Background: the top of a drone motor's spinning bell joins the magnet ring, the shaft and the propeller. Heights are from the motor's mounting face.

Requirements:
- Magnet ring: bore 33.8 mm, outside 37 mm, top face at 24.5.
- Inside it sit 14 magnets of 21 degrees each, equally spaced, inner radius 15.75 mm, tops at 23. They need even spacing while their glue sets.
- Fixed coils reach height 25.2 out to radius 14.1; their rounded shoulders reach radius 14.4 at height 23.2.
- Shaft: seat 5.535 mm across, entering from below, with an 8 mm collar whose top is at 26.
- Propeller hub: seated at 30, clamped by a nut on the shaft.
- Carry 0.64 N m at up to 14,000 rpm. The nut passes the thrust to the shaft.
- Let air through to the winding.
- Make 6,000 a year for outdoor use.

Runout matters at 14,000 rpm, so the bore, ring spigot and propeller seat are turned, in 7075-T6. The windows and teeth are milled afterwards.

The 5.5 mm bore is 0.035 mm tight on the shaft, and the 33.84 mm spigot is 0.04 mm tight in the ring. The hub is 4 mm deep between collar and propeller, with a 14 mm flat seat on top. Underneath, the cap stays at least 0.6 mm clear of the coils.

Twelve spokes, 1.5 mm wide, leave the space between hub and rim open for air. The full torque puts only about 4 N sideways on each: 640 N mm / 13 mm / 12. The window corners have a 1.1 mm radius.

Fourteen teeth, 1.25 mm wide and 2 mm long, hang from the rim into the gaps of about 1.3 mm between magnets. They set the spacing without a separate jig.

The model, in CadQuery:

```python
"""Bell cap."""

import math
import cadquery as cq

WINDOW_R = 1.1  # corners of small windows
STATOR_H = 15
STATOR_Z = 8
MAGNETS = 14
MAGNET_ARC = 21
COG_W, COG_H, COG_D = 1.25, 2, 33.6  # teeth under the cap, which space the magnets
BELL_D, RING_Z = 37, (6, 24.5)
RING_WALL = 1.6  # carries the magnets' flux below the steel's knee
RING_BORE = BELL_D - 2 * RING_WALL
PRESS = 0.04
CAP_UNDER, PROP_SEAT, PROP_SEAT_D = 26, 30, 14
CAP_SPIGOT, CAP_BORE = STATOR_Z + STATOR_H, 5.5
CAP_ROOM = [(16, CAP_SPIGOT), (16, 24.6), (14, CAP_UNDER)]  # radius and height, over the coils
CAP_CROWN = [(PROP_SEAT_D / 2, PROP_SEAT), (PROP_SEAT_D / 2 + 1, 29), (17.5, 26.8), (BELL_D / 2, 25.8)]
SPOKES, SPOKE, SPOKE_R = 12, 1.5, (9, 15.8)


def turned(profile):
    """The solid that a profile of (radius, z) sweeps about z."""
    return cq.Workplane("XZ").polyline(profile).close().revolve(360, (0, 0, 0), (0, 1, 0))


def cap_window():
    """The opening between two spokes."""
    half = math.radians(180 / SPOKES)
    inner, outer = SPOKE_R
    flank = lambda x: x * math.tan(half) - SPOKE / 2 / math.cos(half)
    return (
        cq.Workplane("XY", origin=(0, 0, CAP_SPIGOT))
        .polyline([(x, side * flank(x)) for x, side in ((inner, -1), (outer, -1), (outer, 1), (inner, 1))])
        .close()
        .extrude(PROP_SEAT - CAP_SPIGOT)
        .edges("|Z")
        .fillet(WINDOW_R)
    )


bore, spigot, tips = CAP_BORE / 2, (RING_BORE + PRESS) / 2, CAP_SPIGOT - COG_H
cap = turned([(bore, PROP_SEAT), *CAP_CROWN, (BELL_D / 2, RING_Z[1]), (spigot, RING_Z[1]), (spigot, CAP_SPIGOT + 0.3),
              (COG_D / 2, CAP_SPIGOT), (COG_D / 2, tips + 0.3), (COG_D / 2 - 0.3, tips), (CAP_ROOM[0][0], tips), *CAP_ROOM[1:],
              (bore + 0.3, CAP_UNDER), (bore, CAP_UNDER + 0.3)])

teeth = (
    cq.Workplane("XY", origin=(0, 0, tips))
    .polarArray(COG_D / 2, MAGNET_ARC / 2 + 180 / MAGNETS, 360, MAGNETS)
    .rect(4, COG_W)
    .extrude(COG_H)
)
gaps = cq.Workplane("XY", origin=(0, 0, tips)).circle(BELL_D / 2).extrude(COG_H).cut(teeth)
cap = cap.cut(gaps)

window = cap_window()
for k in range(SPOKES):
    cap = cap.cut(window.rotate((0, 0, 0), (0, 0, 1), k * 360 / SPOKES))

result = cap
```
